A lifting column stands on a concrete floor and is held by bonded anchors. This part joins the two. Sizes are from the column's axis.

- Column: square tube, 300 mm wide, welded on top in the middle.
- Four gussets, 10 mm thick, stand on the diagonals and reach out to 319 mm.
- Anchors: eight M16, at the corners and mid-sides of a 520 mm square. Their washers are 30 mm wide.
- A drill may hit reinforcement, so every anchor needs a second possible place close by.
- Overturning moment: 8 kNm, from any side.
- Floor space: 650 × 650 mm.
- Indoor use, painted together with the column.
- 150 a year.

The plate has to spread 8 kNm to the anchors without bending much. Tipping about the far edge, one row of anchors pulls with 8 kNm / 0.55 m = 14.5 kN. That row lies 110 mm outside the column's wall. Across a width of 580 mm, 20 mm of S355 then sees 1.6e6 / 38,700 = 41 MPa, even without the gussets' help.

The outline is 580 mm square. Its 30 mm corner radii are centred on the corner anchors, so 21 mm of steel remains round those holes on the outside.

All holes are 18 mm, which gives an M16 stud 2 mm of play. Each anchor has a spare hole 55 mm along the same edge, with 37 mm of steel between the two. That makes 16 holes, all cut by laser with the outline. No face needs machining, since the column is welded on.

The part in CadQuery (millimetres):

```python
"""Base plate."""

import cadquery as cq

BASE_W, BASE_T, BASE_R = 580, 20, 30
ANCHOR_AT, ANCHOR_SPARE, ANCHOR_HOLE = 260, 55, 18  # M16 bonded anchors, each with a spare hole beside it

ANCHORS = [(x, y) for x in (-ANCHOR_AT, 0, ANCHOR_AT) for y in (-ANCHOR_AT, 0, ANCHOR_AT) if x or y]
SPARE_HOLES = [
    p
    for x in (-ANCHOR_AT + ANCHOR_SPARE, ANCHOR_SPARE)
    for p in ((x, -ANCHOR_AT), (ANCHOR_AT, x), (-x, ANCHOR_AT), (-ANCHOR_AT, -x))
]

plate = (
    cq.Workplane("XY")
    .box(BASE_W, BASE_W, BASE_T, centered=(True, True, False))
    .edges("|Z")
    .fillet(BASE_R)
    .faces(">Z")
    .workplane(origin=(0, 0, BASE_T))
    .pushPoints(ANCHORS + SPARE_HOLES)
    .hole(ANCHOR_HOLE)
)

result = plate
```
